Design the shaft that joins a multirotor motor's rotating bell to its bearings and carries the propeller. Heights are from the motor's mounting face.

- Bearings of 5 mm bore at 3.5 to 8.5 mm and 15.5 to 20.5 mm. Their inner rings are 6.9 mm outside.
- The bell's hub, 5.5 mm bore, spans 21.3 to 27 mm and must turn with the shaft.
- Above it come a propeller hub 7.5 mm thick with a 5.02 mm bore, a 1.6 mm washer and an M5 locknut 6.2 mm high, tightened to 2.5 N m.
- At the lower end an M3 screw and washer squeeze a 1 mm O-ring against the lower bearing to preload the pair. The screw's head, 1.65 mm high on a 0.5 mm washer, must stay above the mounting face.
- Thrust 19 N either way, 18,000 rpm, outdoors.
- 1,200 a year.

The propeller nut sets the hardest load. At 2.5 N m an M5 pulls with about 2.5 kN and tries to draw the shaft up through the bell. A 6.8 mm collar, 0.8 mm thick, sits under the bell's hub and, together with the grip of the press fit, stops it. The collar is smaller than the bearing's 6.9 mm inner ring, so it also locates the shaft there without touching the shield.

The thread sees 2,500 / 14.2 = 176 MPa in tension, and twist on top while it is tightened. That leaves stainless 303 little in hand, so the nut needs a torque wrench. I keep this steel because it needs no coating on the fits. The shaft is turned from bar. The journal is then ground to 4.99 mm to slide into the bearings, and the bell's seat to 5.53 mm for 0.03 mm of press.

The lower end stops at 2.7 mm. That squeezes the O-ring into 0.8 mm and keeps the screw head 0.55 mm above the mounting face. The M3 thread is 6 mm deep. The top, at 43.3 mm, leaves 1 mm of thread beyond the nut.

The part in CadQuery (millimetres):

```python
"""Motor shaft."""

import cadquery as cq

COLUMN_TOP = 20.5
BEARING_BORE = 5
SPIGOT_Z = 21.3
SEAT_Z = 27
SHAFT_FOOT = 2.7
SHAFT_TOP = 43.3
SHAFT_SEAT = 5.5
COLLAR_D = 6.8
SHAFT_TAPPED = 6
JOURNAL = BEARING_BORE - 0.01  # g6, ground
PRESS = 0.03
LEAD_IN = 0.3


journal, seat, tapped, c = JOURNAL / 2, (SHAFT_SEAT + PRESS) / 2, SHAFT_FOOT + SHAFT_TAPPED, LEAD_IN
shaft = (
    cq.Workplane("XZ")
    .polyline([(1.5, SHAFT_FOOT), (journal - c, SHAFT_FOOT), (journal, SHAFT_FOOT + c), (journal, COLUMN_TOP), (COLLAR_D / 2, COLUMN_TOP), (COLLAR_D / 2, SPIGOT_Z), (seat, SPIGOT_Z),
               (seat, SEAT_Z - 0.9), (2.5, SEAT_Z - 0.2), (2.5, SHAFT_TOP - 0.5), (2, SHAFT_TOP), (0, SHAFT_TOP),  # M5
               (0, tapped + 2.75), (1.25, tapped + 2), (1.25, tapped), (1.5, tapped)])  # M3
    .close()
    .revolve(360, (0, 0), (0, 1))
)

result = shaft
```
